The hollow cast arm of a robot has round openings in its side, left by the foundry's core. They must be closed against dust and fingers, and opened now and then for inspection.

- Opening: about 104 mm across, in a flat machined face on a round boss of 148 mm.
- Threads: four M6, 10 mm of usable depth, equally spaced on a 128 mm circle round the opening's centre.
- Screws: M6 × 12.
- The cover should not overhang the boss.
- No grease or pressure behind it, and no load but a knock or a hand.
- Indoor hall; it is seen from outside.
- Two per robot, so 2,000 a year.

Nothing presses on this cover, so a flat disc of mild steel is enough. It is laser cut with its holes in one go, then painted for the indoor air and the look.

The disc is 148 mm across, flush with the boss, and overlaps the 104 mm opening by 22 mm all round. Its four 6.6 mm holes lie on the 128 mm circle, which leaves 6.7 mm of metal outside each.

The 2 mm thickness suits the screws: an M6 × 12 then reaches 10 mm into the casting, the whole usable depth. A flat face on a flat face keeps dust out well enough without a gasket.

The part in build123d (millimetres):

```python
"""Core hole cover."""

import math
from typing import NamedTuple
from build123d import *

CLEAR_HOLE = {3: 3.4, 4: 4.5, 5: 5.5, 6: 6.6, 8: 9, 10: 11, 12: 13.5, 16: 17.5, 20: 22}
SINK = {5: 10, 6: 11, 8: 15, 10: 17.5, 12: 20, 16: 28, 20: 40}


def on_z(z, x=0, y=0, way=1):
    return Plane((x, y, z), x_dir=(1, 0, 0), z_dir=(0, 0, way))


def polar(radius, angle):
    return radius * math.cos(math.radians(angle)), radius * math.sin(math.radians(angle))


def circle_of(count, diameter, start=0):
    return tuple(polar(diameter / 2, start + 360 * k / count) for k in range(count))


def outline(corners, plane=Plane.XY):
    """A polygon; a corner's third number is its radius."""
    with BuildSketch() as sketch:
        with BuildLine():
            Polyline([c[:2] for c in corners], close=True)
        make_face()
        for x, y, radius in (c for c in corners if len(c) == 3):
            fillet(sketch.vertices().sort_by_distance((x, y, 0))[0], radius)
    face = sketch.sketch.face()
    return plane * (face if face.normal_at().Z > 0 else -face)


def spun(corners, plane=Plane.XY):
    """A section (radius, height) revolved about the plane's normal."""
    with BuildPart() as part:
        revolve(outline(corners, Plane.XZ), Axis.Z)
    return part.part if plane is Plane.XY else plane * part.part


def slab(face, height, draft=0, edge=0):
    """An extrusion with draft, its far edges rounded."""
    with BuildPart() as part:
        extrude(face, height, taper=draft)
        if edge:
            fillet(part.faces().sort_by(Axis((0, 0, 0), face.normal_at()))[-1].edges(), edge)
    return part.part


class Holes(NamedTuple):
    """A pattern of holes. thread: size and depth; sink: diameter and depth of a counterbore."""
    face: Plane
    spots: tuple
    d: float
    depth: float
    thread: tuple = ()
    sink: tuple = ()
    through: bool = False
    reamed: bool = False
    pitch: float = 0

    def room(self):
        d, depth = self.thread or self.sink or (self.d, self.depth)
        end, over = -self.depth - self.through, 2 if self.sink else 0.5
        steps = [(self.d / 2, end), (self.d / 2, -depth), (d / 2, -depth)] if depth < self.depth else [(d / 2, end)]
        hole = spun([(0, end), *steps, (d / 2, over), (0, over)])
        return [self.face * Pos(*spot) * hole for spot in self.spots]


def drilled(face, spots, size, depth, sink=0):
    return Holes(face, spots, CLEAR_HOLE[size], depth, sink=(SINK[size], sink) if sink else (), through=True)


def machined(blank, cuts):
    with BuildPart() as part:
        add(blank)
        if cuts:
            add([room for cut in cuts for room in cut.room()], mode=Mode.SUBTRACT)
    return part.part


def plate(face, thickness, cuts=()):
    return machined(slab(face, thickness), cuts)


COVER_T = 2
CORE_COVER_HOLES = drilled(on_z(COVER_T), circle_of(4, 128, 45), 6, COVER_T)
d = 148
holes = CORE_COVER_HOLES

result = plate(Face(Wire.make_circle(d / 2)), COVER_T, (holes,))
```
